Two supports carry the 20 mm main shaft of a circuit breaker in front of its moulded case, while it swings 55° and back 10,000 times with greasing only. From the shaft's axis, the case face lies 18 mm behind and has M6 inserts 21.5 mm above and below; between them a moulded saddle, 10 mm wide and 19.6 mm high, reaches forward to 10.1 mm from the axis. The shaft arrives with levers welded on at both sides of each support, the nearest having a 31 mm hub whose face is 5.5 mm outboard of the support's middle plane, and the closed contacts pull it away from the case with 1.1 kN at each support (three poles at 1.05 kN less 1.0 kN from the drive, shared by two); 6,000 supports a year.

With levers welded on both sides, the shaft cannot be threaded through a closed ring. The bearing is therefore a horseshoe, pushed over the shaft from the front, and the case's saddle fills its mouth. The closed side faces forwards, where the 1.1 kN pulls.

Sintered bronze suits a slow swing with little care, since its pores hold oil. The outline and the 20.1 mm slot run straight along the shaft, so one pressing forms both. The two 6.6 mm screw holes cross that direction and are drilled afterwards.

The bearing is 10 mm wide, which gives a pressure of 1,100 / (20 x 10) = 5.5 MPa. It also leaves 0.5 mm to the nearest hub, so the two bearings keep the shaft from wandering endways. The wall round the shaft is 5.4 mm. Feet 11 mm thick and 55 mm over both ends take the screws into the case.

CAD program (build123d, mm):

```python
"""Main bearing."""

import math
from functools import cache
from build123d import *

O = (0, 0)


def polar(r, angle, about=O):
    return (about[0] + r * math.cos(math.radians(angle)), about[1] + r * math.sin(math.radians(angle)))


def bearing(a, b):
    return math.degrees(math.atan2(b[1] - a[1], b[0] - a[0]))


CLEAR = {3: 3.4, 4: 4.5, 5: 5.5, 6: 6.6, 8: 9, 10: 11}  # clearance holes
CASE_FRONT = 150
MAIN_AT = (132, 222)
MAIN_D = 20
BEARING_BOLTS = 43
PLANES = {"X": Plane.YZ, "Y": Plane.XZ, "Z": Plane.XY}
WAYS = {"X": Vector(1, 0, 0), "Y": Vector(0, 1, 0), "Z": Vector(0, 0, 1)}


def rect(u0, u1, v0, v1, r=0):
    with BuildSketch(mode=Mode.PRIVATE) as sketch:
        with Locations(((u0 + u1) / 2, (v0 + v1) / 2)):
            if r:
                RectangleRounded(abs(u1 - u0), abs(v1 - v0), r)
            else:
                Rectangle(abs(u1 - u0), abs(v1 - v0))
    return sketch.sketch


def discs(d, centres=(O,)):
    with BuildSketch(mode=Mode.PRIVATE) as sketch:
        with Locations(*centres):
            Circle(d / 2)
    return sketch.sketch


def web(*eyes):
    """The outline of a lever: eyes (centre, radius) in a row, each joined to the next by tangents."""
    with BuildSketch(mode=Mode.PRIVATE) as sketch:
        for (a, ra), (b, rb) in zip(eyes, eyes[1:]):
            way, flare = bearing(a, b), math.degrees(math.acos((ra - rb) / math.dist(a, b)))
            with BuildLine():
                back = ThreePointArc(polar(ra, way + flare, a), polar(ra, way + 180, a), polar(ra, way - flare, a))
                nose = ThreePointArc(polar(rb, way - flare, b), polar(rb, way, b), polar(rb, way + flare, b))
                Line(back @ 1, nose @ 0)
                Line(nose @ 1, back @ 0)
            make_face()
    return sketch.sketch


def slot(a, b, wide):
    return web((a, wide / 2), (b, wide / 2))


def pad(axis, start, end, sketches, draft=0, mode=Mode.ADD):
    """Extrudes sketches along an axis from start to end; with draft they narrow toward the end."""
    way = WAYS[axis] * math.copysign(1, end - start)
    place = Location(WAYS[axis] * start) * PLANES[axis].location
    faces = [face.moved(place) for sketch in (sketches if isinstance(sketches, list) else [sketches]) for face in sketch.faces()]
    extrude([face if face.normal_at().dot(way) > 0 else -face for face in faces], abs(end - start), dir=way, taper=draft, mode=mode)


def pocket(axis, start, end, sketches, draft=0):
    pad(axis, start, end, sketches, draft, Mode.SUBTRACT)


def holes(axis, start, end, d, centres=(O,), draft=0):
    pocket(axis, start, end, discs(d, centres), draft)


def row(count, pitch):
    return [(k - (count - 1) / 2) * pitch for k in range(count)]


@cache
def make_main_bearing():
    back = CASE_FRONT - MAIN_AT[0]
    with BuildPart() as part:
        pad("X", -5, 5, [slot(O, (back, 0), 31) & rect(-20, back, -20, 20), rect(back - 11, back, -BEARING_BOLTS / 2 - 6, BEARING_BOLTS / 2 + 6)])
        pocket("X", -5, 5, slot(O, (back, 0), MAIN_D + 0.1))
        holes("Y", 0, back, CLEAR[6], [(0, z) for z in row(2, BEARING_BOLTS)])
    return part.part


result = make_main_bearing()
```
